The operator's controls sit on top of a robot's hatch, and this is their housing. Datum: the hatch's top face, on the line through its two 4.5 mm fixing holes, which are at y 78 and -40; x is forward.

It carries four controls: an emergency stop for a 22 mm hole, a start button and a charge socket for 16 mm holes, and a rocker switch for a 28 x 22 cut-out. Their bodies or leads reach down through two openings in the hatch, x ±20, y -90 to -52 and -28 to 62. The housing must cover both openings and close on a sponge strip that is 4 mm thick when squeezed. A tray stand ends at x -32; ahead it is free to x 70. People hit the stop with a fist, say 200 N. Rain, gloves, 200 units a year.

A struck stop button sets the strength, and rain sets the shape. I fold a shallow pan, open at the bottom, from 2 mm S235: 60 x 192 mm, with its top 22 mm above the hatch. The walls stop 4 mm short of the hatch, so their edges press into the sponge all round. The long front and rear walls overlap the corners, and seam sealer closes what is left.

Two M4 standoffs, 22 long, are pressed into the top at y 78 and -40. They set the height and take the load, so a blow does not crush the sponge. The stop sits at y -72, 32 mm beyond a standoff: 200 x 32 = 6.4 N m, about 20 MPa in the pan's section.

The charge socket, the start button and the rocker follow at y -14, 12 and 42. That puts the stop at one end, 58 mm from its neighbour, where a gloved hand finds it alone.

The part in CadQuery (millimetres):

```python
"""Console. x = 366 is the line through the hatch's two fixing holes; z = 0 is the underside of the console's top, 20 mm above the hatch."""

import cadquery as cq

SHEET, BEND_R = 2, 2
FOLD = SHEET + BEND_R
STANDOFF_D = {3: 4.2, 4: 7.1, 5: 7.1}
PAD_GAP = 4
CONSOLE_X, CONSOLE_Y, CONSOLE_H = (340, 400), 96, 22
KEYS_X, STOP_Y, CHARGE_Y, START_Y, SWITCH_Y = 366, -72, -14, 12, 42
SWITCH_CUT = (28, 22)
CONSOLE_POSTS = [(KEYS_X, 78), (KEYS_X, -40)]


def channel(width, length, high, nick, ear):
    """A sheet along y with a wall folded down on each side; ears lengthen the walls below the bends."""
    base = cq.Workplane("XY").workplane(offset=SHEET - high)
    low = (True, True, False)
    full = length + 2 * ear
    outside = base.box(width, length, high, centered=low).edges("|Y and >Z").fillet(FOLD)
    ears = base.box(width, full, high - FOLD - nick, centered=low).edges("|X and <Z").fillet(1.5)
    inside = (
        base.box(width - 2 * SHEET, full, high - SHEET, centered=low)
        .edges("|Y and >Z")
        .fillet(BEND_R)
    )
    return outside.union(ears).cut(inside)


def pan(x0, x1, y, high):
    """A sheet with four walls folded down; the walls at x0 and x1 close the corners."""
    nick = 2
    inset = FOLD + nick
    sides = channel(x1 - x0, 2 * (y - inset), high, nick, 6)
    ends = channel(2 * y, x1 - x0 - 2 * inset, high, nick, 3.5).rotate((0, 0, 0), (0, 0, 1), 90)
    return sides.union(ends).translate(((x0 + x1) / 2, 0, 0))


console = pan(*CONSOLE_X, CONSOLE_Y, CONSOLE_H - PAD_GAP)  # seam sealer fills the corners, and isn't drawn
console = (
    console.copyWorkplane(cq.Workplane("XY").workplane(offset=SHEET))
    .pushPoints([(KEYS_X, STOP_Y)])
    .hole(22.3, SHEET)  # 22 mm control-gear hole
    .pushPoints([(KEYS_X, CHARGE_Y), (KEYS_X, START_Y)])
    .hole(16.2, SHEET)
    .pushPoints([(KEYS_X, SWITCH_Y)])
    .rect(*SWITCH_CUT)
    .cutBlind(-SHEET)
    .pushPoints(CONSOLE_POSTS)
    .hole(STANDOFF_D[4], SHEET)
)

result = console
```
